- Keeps a rotary shaft seal from creeping out of the nose of an underwater gripper.
- Nose: flat end face, 40 mm outside, with a 30 mm seal bore and six M2 threads on a 17.5 mm radius.
- Seal: 20 × 30 × 5, lying 0.2 mm below that face.
- Shaft: turns in a hardened sleeve of 20.56 mm, which stands 0.8 mm proud of the face.
- Ahead of it a turning collar has a hub of 28 mm across, 2.3 mm from the face, and a flange 4.7 mm from it. Screw heads must clear both.
- Load: the sea pushes the seal inward, away from this part. Only slight air pressure from inside pushes out.
- Sea water and grit; 150 a year.

Almost nothing loads this part, so a flat ring of 2 mm sheet will do. It leaves 0.3 mm to the collar's hub. The M2 heads, 2 mm high, stay 0.7 mm under the collar's flange and 1.6 mm outside its hub.

The ring is 40 mm outside, flush with the nose. Its bore is 23 mm: it covers 3.5 mm of the seal's width and still runs 1.2 mm clear of the turning sleeve.

The screws lie midway across the nose's 5 mm rim. Their 2.4 mm holes leave 1.3 mm of metal to the outer edge.

I choose 5052-H32 because it stands up to sea water, and anodise it black. The ring is laser-cut, and the six small holes are drilled in a jig so that they meet the threads.

CAD program (CadQuery, mm):

```python
"""Seal retainer."""

import cadquery as cq

CLEARANCE = {2: 2.4, 3: 3.4, 4: 4.5, 5: 5.5, 6: 6.6}
GRAB_NOSE_R = 20
RETAINER_T = 2
RETAINER_SCREW_R = 17.5
SPINDLE_R = 10

retainer = (
    cq.Workplane("XY")
    .circle(GRAB_NOSE_R)
    .circle(SPINDLE_R + 1.5)
    .extrude(RETAINER_T)
    .polarArray(RETAINER_SCREW_R, 0, 360, 6)
    .circle(CLEARANCE[2] / 2)
    .cutThruAll()
)

result = retainer
```
